Back shell of a robot's controller case. With the case off the robot, pupils should be able to look through it at the board.

Datum: middle of the case's back plane, z toward the front.
- The front cover is 108 x 74 mm with 6 mm corners and 1.6 mm walls. Its rim lies at z = 6 mm and needs locating sideways.
- The board's underside lies at z = 8 mm; solder points hang 1.5 mm below it. Four 2.2 x 13 mm tapping screws, at (±48, ±31), come from behind, pass through shell and board and bite into the cover. Their heads are 4.2 mm across and must not stand proud.
- Four M4 screws from behind hold the whole case to the robot, at (±7.5, 4.5) and (±7.5, -11.5). Their tips reach z = 4.5 mm.

The case weighs about 150 g and may be tugged with 20 N. It comes off for repairs, so the M4 threads must last. 5,000 a year.

Clear and tough means polycarbonate, moulded with 1° draft on walls and bosses. The lip's outer face and the holes are short and stay straight. The shell is 6 mm deep with a 2 mm floor.

A lip 1.4 mm high and 1.1 mm thick rises inside the cover's wall with 0.2 mm play, and locates it.

Corner bosses, 7.2 mm at the foot, reach z = 8 mm and carry the board. Each has a 2.5 mm screw hole and, from behind, a 4.8 mm pocket 3 mm deep that sinks the screw's head.

M4 threads cut in plastic would wear out with repeated repairs. Four bosses, 10 mm across and rising to z = 5.2 mm, therefore have 5.6 mm through holes for headed brass inserts. These go in from inside, so a screw from behind pulls the head onto the boss and cannot drag the insert out. With a 0.8 mm head, the insert ends at z = 6 mm, clear of the solder points.

The floor's inner edge is rounded by 0.6 mm and the back's outer edge by 1 mm. A 36 mm ridge runs along the top edge.

The model, in OpenSCAD:

```openscad
// Controller tray. The clear back shell: a lip locates the cover, four bosses carry the board, four take the inserts from inside.

$fn = 96;

EPS = 0.01;
SIDES = [-1, 1];
DRAFT = 1;
GRID = 8;
SHELL_PLAY = 0.2;
INSIDE_R = 0.6;
OUTSIDE_R = 1;
SPINE_L = 132;
CORNER_SLOT_Y = 7.5;
CASE_W = 108;
CASE_H = 74;
CASE_R = 6;
WALL = 1.6;
CASE_SCREWS = [for (x = SIDES, y = SIDES) [x * (CASE_W / 2 - CASE_R), y * (CASE_H / 2 - CASE_R)]];
TRAY_H = 6;
TRAY_FLOOR = 2;
LIP_H = 1.4;
LIP_T = 1.1;
BOARD_Z = 8;
TAP_CLEAR = 2.5;
TAP_SEAT = 3;
TAP_HEAD_HOLE = 4.8;
TRAY_BOSS_D = 7.2;
INSERT_HOLE = 5.6;
INSERT_L = 6;
INSERT_HEAD_H = 0.8;
INSERT_BOSS_D = 10;
INSERT_BOSS_H = INSERT_L - INSERT_HEAD_H;
// the ridge along the tray's top
RAIL_L = 36;
RAIL_H = 2;
RAIL_T = 2.2;
CASE_Z = 53.5;  // the case's middle above the foot of the robot's upright channel, SPINE_L long, to which the M4 screws hold it
CASE_BOLTS = [for (x = SIDES, k = [1, 3]) [x * CORNER_SLOT_Y, SPINE_L / 2 - k * GRID - CASE_Z]];

// A rounded rectangle at z0, carried down to z1; taper narrows it on the way, fillet rounds its lower edge.
module block(x0, x1, y0, y1, z0, z1, radius, taper = 0, fillet = 0) {
    steps = 16;
    angles = fillet > 0 ? [for (i = [0:steps]) -90 + (90 - taper) * i / steps] : [-taper];
    wall_z = z1 + fillet * (1 - sin(taper));  // where the fillet meets the wall
    centre = radius - (z0 - wall_z) * tan(taper) - fillet * cos(taper);
    profile = concat(
        [[0, z1]],
        [for (a = angles) [centre + fillet * cos(a), z1 + fillet * (1 + sin(a))]],
        [[radius, z0], [0, z0]]
    );
    hull()
        for (x = [x0 + radius, x1 - radius], y = [y0 + radius, y1 - radius])
            translate([x, y, 0])
                rotate_extrude()
                    polygon(profile);
}

// A round post, d across at z0, that narrows toward z1 by its draft.
module post(x, y, d, z0, z1, draft = 0) {
    translate([x, y, z0])
        cylinder(h = z1 - z0, d1 = d, d2 = d - 2 * (z1 - z0) * tan(draft));
}

module tray_skin() {
    x = CASE_W / 2;
    y = CASE_H / 2;
    block(-x, x, -y, y, TRAY_H, 0, CASE_R, DRAFT, OUTSIDE_R);
    block(-RAIL_L / 2, RAIL_L / 2, y - WALL, y + RAIL_H, TRAY_H, TRAY_H - RAIL_T, INSIDE_R, 5 * DRAFT);
}

module shell() {
    x = CASE_W / 2 - WALL - SHELL_PLAY;
    y = CASE_H / 2 - WALL - SHELL_PLAY;
    difference() {
        union() {
            tray_skin();
            block(-x, x, -y, y, TRAY_H + LIP_H, TRAY_H - EPS, CASE_R - WALL - SHELL_PLAY);
        }
        block(LIP_T - x, x - LIP_T, LIP_T - y, y - LIP_T, TRAY_H + LIP_H + EPS, TRAY_FLOOR, CASE_R / 2, DRAFT, INSIDE_R);
    }
}

module tray() {
    difference() {
        union() {
            shell();
            for (p = CASE_SCREWS)
                post(p.x, p.y, TRAY_BOSS_D, TRAY_FLOOR - EPS, BOARD_Z, DRAFT);
            for (p = CASE_BOLTS)
                post(p.x, p.y, INSERT_BOSS_D, TRAY_FLOOR - EPS, INSERT_BOSS_H, DRAFT);
        }
        for (p = CASE_SCREWS) {
            post(p.x, p.y, TAP_HEAD_HOLE, -EPS, TAP_SEAT);
            post(p.x, p.y, TAP_CLEAR, -EPS, BOARD_Z + EPS);
        }
        for (p = CASE_BOLTS)
            post(p.x, p.y, INSERT_HOLE, -EPS, INSERT_BOSS_H + EPS);
    }
}

tray();
```
